When a carriage leaves its rail, a row of 2.381 mm balls must stay in the steel block. This part holds them in, and at each end lifts them into a bend. Distances are out from the carriage's mid-plane, at the balls' height.

- Block 32.4 long. Ball centres 6.2 out; the block's groove edges are also 6.2 out, 1.21 above and below the centres.
- On the rail, the part runs in a channel 0.9 high with its floor 4.15 out. It may touch neither rail nor balls.
- From the block's ends the balls turn outward on a 2.25 radius.
- Plastic caps 4.5 thick cover both ends. Each has a socket 0.52 square, 5.93 out, usable from 3.15 beyond the block.
- Balls are loaded last, pressed in past this part at mid-length; it must spring back.
- 100,000 a year.

Springing back after every ball calls for spring wire; I choose stainless 301. A wire former bends it in one plane.

The diameter is 0.5 mm, with the straight span 4.6 mm out. That clears the channel by 0.2 mm all round and the balls by 0.16 mm. From the wire to the block's groove edge is 1.75 mm, 0.63 less than a ball, so the row stays in.

Past the block each end curves outward with the bend, at 3.3 mm radius through 40 degrees, and runs straight for 0.5 mm. This ramp lifts the balls off the rail. A second bend, of 1 mm radius or two wire diameters, brings the wire parallel again.

The straight 1.2 mm tails plug into the sockets and stop 0.15 mm short of the caps' outer faces. The wire lies there unstressed, and both ends are alike.

CAD program (OpenSCAD, mm):

```openscad
// Long retainer.

$fn = 96;

LONG_L = 32.4;
WIRE_D = 0.5;
WIRE_Y = 4.6;
// each end curves with the turn and lifts the balls into it
RAMP_R = 3.3;
RAMP_ANGLE = 40;
RAMP_L = 0.5;
KNEE_R = 1;
TAIL_L = 1.2;
length = LONG_L;
eps = 0.001;

// Straight wire along +x, from x0 to x1.
module straight(x0, x1) {
    translate([x0, 0, 0])
        rotate([0, 90, 0])
            cylinder(d = WIRE_D, h = x1 - x0);
}

// Wire that leaves the origin along +x and turns towards +y;
// the children go on from its end.
module bend(r, angle) {
    translate([0, r, 0])
        rotate(-90)
            rotate_extrude(angle = angle)
                translate([r, 0])
                    circle(d = WIRE_D);
    translate([r * sin(angle), r * (1 - cos(angle)), 0])
        rotate(angle)
            children();
}

module half_wire() {
    translate([0, WIRE_Y, 0]) {
        // span
        straight(-eps, length / 2 + eps);
        translate([length / 2, 0, 0])
            bend(RAMP_R, RAMP_ANGLE) {
                union() {
                    // ramp
                    straight(-eps, RAMP_L + eps);
                    // knee, turning back, and tail
                    translate([RAMP_L, 0, 0])
                        mirror([0, 1, 0])
                            bend(KNEE_R, RAMP_ANGLE)
                                straight(-eps, TAIL_L);
                }
            }
    }
}

union() {
    half_wire();
    mirror([1, 0, 0]) half_wire();
}
```
